An air jet thins the heap of caps inside the feeder's bowl. It sits on a plate that hangs from the part wanted here, which reaches in over the bowl from a post outside it.

Measure radii from the bowl's axis and heights from the post's top. The post's head is 30 mm wide and runs from radius 600 to 650, with two M6 threads, 12 deep, at 610 and 640. The jet's plate is 52 mm wide and stands upright against one side of your part, from radius 349 to 401. It has holes for M5 screws at 358 and 392, at height 10. Plate and jet weigh about 0.3 kg.

There are 145 mm up to the lid, and the panel stands at radius 690. Somebody will rest a hand on the inner end while clearing caps: allow 100 N there, with less than 1 mm of give. The air is dry. 60 a year.

The hand's load governs, as the jet weighs only 3 N. From the post's inner edge to the tip is 600 - 349 = 251 mm. A bar 30 wide and 20 thick in 6061 takes 100 N at 25,100 / 2,000 = 13 MPa and gives 0.4 mm. At 12 mm thick it would give 1.8, which is too much.

Flat bar comes in this section, so I only saw it to 305 mm, drill and tap. It is as wide as the post's head, and ends 4 mm beyond it.

Two holes of 6.6 take the M6 screws from above. The plate needs a flat upright face, which the bar's side already is: two M5 threads, 12 deep, lie at mid-thickness, which is the height of 10 asked for. Bare aluminium does not rust, so it needs no coating above the caps.

CAD program (build123d, mm):

```python
"""Jet arm."""

from build123d import *

BAND_IN = 590
BAND_T = 10
BAND_OUT = BAND_IN + BAND_T
ARM_POST_D = 50
TOOL_ARM_T = 20
ARM_SCREW_PITCH = 30
JET_ARM_TIP = 349
JET_ARM_W = 30
Y = Vector(0, 1, 0)
Z = Vector(0, 0, 1)
LOW = (Align.CENTER, Align.CENTER, Align.MIN)
COARSE = {4: 0.7, 5: 0.8, 6: 1, 8: 1.25, 10: 1.5, 12: 1.75, 16: 2, 20: 2.5}
CLEAR = {4: 4.5, 5: 5.5, 6: 6.6, 8: 9, 10: 11, 12: 13.5, 16: 17.5, 20: 22}


def on(at, way=Z):
    """A place at a point, with its z along way."""
    return Location(Plane(origin=Vector(at), z_dir=Vector(way)))


def block(xs, ys, zs, mode=Mode.ADD):
    """Adds or cuts a box between limits."""
    with Locations((sum(xs) / 2, sum(ys) / 2, sum(zs) / 2)):
        Box(abs(xs[1] - xs[0]), abs(ys[1] - ys[0]), abs(zs[1] - zs[0]), mode=mode)


def boss(points, d, way, length, mode=Mode.ADD):
    """Adds rounds that start at points and run along way."""
    with Locations(*[on(p, way) for p in points]):
        Cylinder(d / 2, length, align=LOW, mode=mode)


def drill(points, d, way, depth):
    boss(points, d, way, depth, Mode.SUBTRACT)


def tap(points, d, way, depth):
    """Blind threads, with the core drilled three pitches deeper."""
    drill(points, d, way, depth)
    drill(points, d - COARSE[d], way, depth + 3 * COARSE[d])


ARM_SCREW_XS = [(ARM_POST_D + s * ARM_SCREW_PITCH) / 2 for s in (-1, 1)]


def tool_arm(tip, root, width, screws):
    block((tip, root), (-width / 2, width / 2), (0, TOOL_ARM_T))
    drill([(x, 0, 0) for x in screws], CLEAR[6], Z, TOOL_ARM_T)


OUTER_ARM_SCREWS = [BAND_OUT + x for x in ARM_SCREW_XS]
JET_PLATE_SCREWS = (9, 43)
OUTER_ARM_ROOT = BAND_OUT + ARM_POST_D + 4
JET_ARM_TAPS = ([(JET_ARM_TIP + x, JET_ARM_W / 2, TOOL_ARM_T / 2) for x in JET_PLATE_SCREWS], 5, -Y, 12)

with BuildPart() as arm:
    tool_arm(JET_ARM_TIP, OUTER_ARM_ROOT, JET_ARM_W, OUTER_ARM_SCREWS)
    tap(*JET_ARM_TAPS)

result = arm.part
```
